Inside each of a vehicle's two underwater lamps, light that leaves a 40 W LED sideways should go out through the front glass instead of being lost in the housing. We need 200 reflectors a year.

Heights are from the LED's face, along the lamp's axis:

- the light source is 16 mm wide and domed to 4 mm
- the LED's plastic holder, 44 mm wide, ends at 1.5 mm and carries live contacts; stay clear of it
- the housing has a ledge at 1.8 mm, open inside 44.2 mm, within a bore of 45.5 mm
- the glass lies at 5.5 mm, is 10 mm thick, and is open in front over a mouth of 47 mm

The space is dry and sealed, but hot. Nothing may press on the glass from behind.

Only 3.7 mm lies between ledge and glass, so this is a shallow dish rather than a deep beam-forming bowl. Its cone rises 2.8 mm at 45°, from a 17 mm opening to 22.6 mm, with a flat top from there to the outside, and the lamp keeps a wide flood of light. A cone that runs on to a 44 mm rim is too flat: at about 12° it turns level light up by only 23°, and most of that light meets the glass's front 23.5 to 26 mm from the axis, behind the edge of the 47 mm mouth, and is lost. At 45°, level light that leaves the dome above 2.6 mm goes straight out. Level light from lower down still runs into the holder or the dish's inner edge, and most of it stays lost.

The opening clears the 16 mm source by 0.5 mm all round. The outside is 45.4 mm, a loose fit in the bore, and rests on 0.6 mm of ledge. That holds the flat underside 0.3 mm above the holder and its contacts. The dish is 3.6 mm high, so 0.1 mm stays free under the glass and no screws or glue are needed.

Turned aluminium stands the heat, where a metallised plastic dish could soften or peel. The cone is polished, and a thin bright anodised layer keeps it from dulling. The inner edge is left 0.8 mm thick so that it survives turning and parting off.

The part in CadQuery (millimetres):

```python
"""Reflector. It lies on a ledge in the housing, clear of the LED's holder. z points to the glass, and the LED's face is at z = -3."""

import cadquery as cq

LAMP_GLASS_Z = 2.5
LED_D = 16
REFLECTOR_D = 45.4
REFLECTOR_Z = -1.2

top, edge = LAMP_GLASS_Z - 0.1, REFLECTOR_Z + 0.8  # the cone rises between them at 45 degrees, and turns level light straight out

result = (
    cq.Workplane("XZ")
    .moveTo((LED_D + 1) / 2, REFLECTOR_Z)
    .lineTo(REFLECTOR_D / 2, REFLECTOR_Z)
    .lineTo(REFLECTOR_D / 2, top)
    .lineTo((LED_D + 1) / 2 + top - edge, top)
    .lineTo((LED_D + 1) / 2, edge)
    .close()
    .revolve(360, (0, 0, 0), (0, 1, 0))
)
```
